For density measurements, samples of up to 2.6 kg (26 N) hang on a thread under a balance. The hook that takes the thread screws into the flat foot of a vertical steel stem, which has an M3 hole 6 mm deep. When the balance is stored it stands flat on the shelf, and the shelf is then 22 mm below the stem's foot, so the hook must end above that. The load should hang in line with the stem. It may be splashed with water; 10,000 a year.

Wire of 3 mm can carry the M3 thread on its own end, so the hook is one piece of bent 304 stainless, with no coating to chip in wet use.

The shank is 9 mm long: 5.5 mm goes into the stem and 3.5 mm shows. The wire first swings out by 45 degrees, then turns back through 190 degrees at a 5 mm centreline radius. That brings the eye's lowest point under the shank's axis, so the load doesn't pull the stem sideways. The bend's inside radius is 3.5 mm, more than the wire's thickness, so it forms without cracking.

The wire stands 5 mm out from the load line at most: 26 x 5 / 2.65 = 49 MPa, which is low for this steel. The hook reaches 19.2 mm below the stem's foot. Its mouth is about 6 mm wide, enough to slip a loop of thread in.

CAD program (FreeCAD, mm):

```python
"""Hook. Screwed into the stem with thread lock.

The origin is the shank's top end, 5.5 mm above the stem's foot; +Y points up.
"""

import math

import FreeCAD as App
import Part
from FreeCAD import Vector

HOOK_WIRE = 3
HOOK_R = 5
HOOK_SHANK = 9
HOOK_BEND = (45, 190)
HOOK_STRAIGHT = 3


def polar(length, heading):
    """Step of a given length along a heading in degrees."""
    angle = math.radians(heading)
    return Vector(length * math.cos(angle), length * math.sin(angle), 0)


def bend_end(heading, turn):
    """Step from the start to the end of a bend, angles in degrees."""
    chord = 2 * HOOK_R * math.sin(math.radians(abs(turn) / 2))
    return polar(chord, heading + turn / 2)


def bend(start, heading, turn):
    """Arc of a bend from its start point, angles in degrees."""
    middle = start + bend_end(heading, turn / 2)
    end = start + bend_end(heading, turn)
    return Part.Arc(start, middle, end).toShape()


slope = -90 + HOOK_BEND[0]
tip = slope - HOOK_BEND[1]

p0 = Vector(0, 0, 0)
p1 = Vector(0, -HOOK_SHANK, 0)
p2 = p1 + bend_end(-90, HOOK_BEND[0])
p3 = p2 + polar(HOOK_STRAIGHT, slope)
p4 = p3 + bend_end(slope, -HOOK_BEND[1])
p5 = p4 + polar(HOOK_STRAIGHT, tip)

path = Part.Wire([
    Part.LineSegment(p0, p1).toShape(),
    bend(p1, -90, HOOK_BEND[0]),
    Part.LineSegment(p2, p3).toShape(),
    bend(p3, slope, -HOOK_BEND[1]),
    Part.LineSegment(p4, p5).toShape(),
])

profile = Part.Wire(Part.makeCircle(HOOK_WIRE / 2, p0, Vector(0, -1, 0)))
hook = path.makePipeShell([profile], True, False)

result = hook
Part.show(result)
```
